We need the piece that ties the two side beams of a robot track's bed together. The side beams are square tubes, 200 mm high with corners rounded to 16, and their inner faces stand 690 apart; the floor is 60 below them. A middle beam, 100 wide and 100 high, lies on top of your piece along the bed's centreline, and its top must come level with the side beams. It carries the rack: up to 14 kN along the bed, which you should take as shared by two members. The bed stands on feet outside the side beams, so the robot's weight and tilt on the rails also make your piece sag, with up to 6 kN m at the side beams. Take that as shared by two members too.

Floor pans of 3 mm sheet lie on your top face. Their 7.5 mm holes, for M6 screws, are 165, 225 and 285 from the centreline on both sides, and 25 either side of the member's own middle. The pans are screwed down at their ends only, which lie on 12 of a bed's 29 members. A fitter may stand on the pans. It stays indoors. 1,160 a year.

The middle beam's height leaves 100 mm down to the side beams' underside. A 100 mm square tube fills exactly that, so the whole frame lies flat on the welding table. I saw it to 690 from S235, which welds without fuss.

With a 6 mm wall the tube has a section modulus of 62 cm³. 7 kN at mid-span between welded ends gives 7,000·690/8 = 0.60 kN m, or 10 MPa. The rails' load adds 3 kN m, or 48 MPa. Together that is a quarter of S235's yield, so the tube's strength is no issue, but the wall also has to hold the pans' screws: twelve M6 threads go straight through it, with six turns each. That saves nuts that nobody could reach inside a closed tube.

The ends need more than a saw cut. The side beams' rounded corners leave the tube's lower wall 3.5 to 16 mm short of them, and that wall is the one in tension; left unwelded, it would raise the 48 MPa to about 150 in welds that the arm works at every swing. So a backing strip 6 thick, 70 wide and 30 long, also of S235, is tacked inside each end, on the lower wall and flush with the saw cut. At the strip's upper edge the side beam is only 0.5 mm away, which closes the root, and the gap is filled from below.

All twelve holes go into every member that lies under a pan's end, though one end uses only one row of them. But 17 of a bed's 29 members lie under no pan's end and take no screw at all. That is 680 of the 1,160 a year, and drilling them too would mean 8,160 threads tapped for nothing, so those stay plain: the same tube, saw cut and backing strips, without the holes. The program has both members, and shows the one with holes.

The part in CadQuery (millimetres):

```python
"""Cross member."""

import cadquery as cq

BED_SIDE = 545
BEAM = 200
MEMBER = 100
MEMBER_WALL = 6
BACKING = (30, 70, 6)  # length, width and thickness of the strip inside each end, which backs the lower wall's weld to the side beam's rounded corner
BED_INSIDE = BED_SIDE - BEAM
PAN_SPOTS = (165, 225, 285)
SCREW = 6
MEMBER_HOLES = [(side * x, y) for side in (-1, 1) for x in PAN_SPOTS for y in (-MEMBER / 4, MEMBER / 4)]


def square_tube(size, wall, length):
    inside = size - 2 * wall
    bore = cq.Workplane("XY").box(length, inside, inside).edges("|X").fillet(wall)
    return cq.Workplane("XY").box(length, size, size).edges("|X").fillet(2 * wall).cut(bore)


def backed_member():
    """The tube with a backing strip on its lower wall, flush with each end."""
    long, wide, thick = BACKING
    strips = (
        cq.Workplane("XY", origin=(0, 0, MEMBER_WALL + thick / 2 - MEMBER / 2))
        .rarray(2 * BED_INSIDE - long, 1, 2, 1)
        .box(long, wide, thick)
    )
    return square_tube(MEMBER, MEMBER_WALL, 2 * BED_INSIDE).union(strips)


result = (
    backed_member()
    .faces(">Z")
    .workplane(origin=(0, 0, 0))
    .pushPoints(MEMBER_HOLES)
    .hole(SCREW, MEMBER_WALL)
)
```
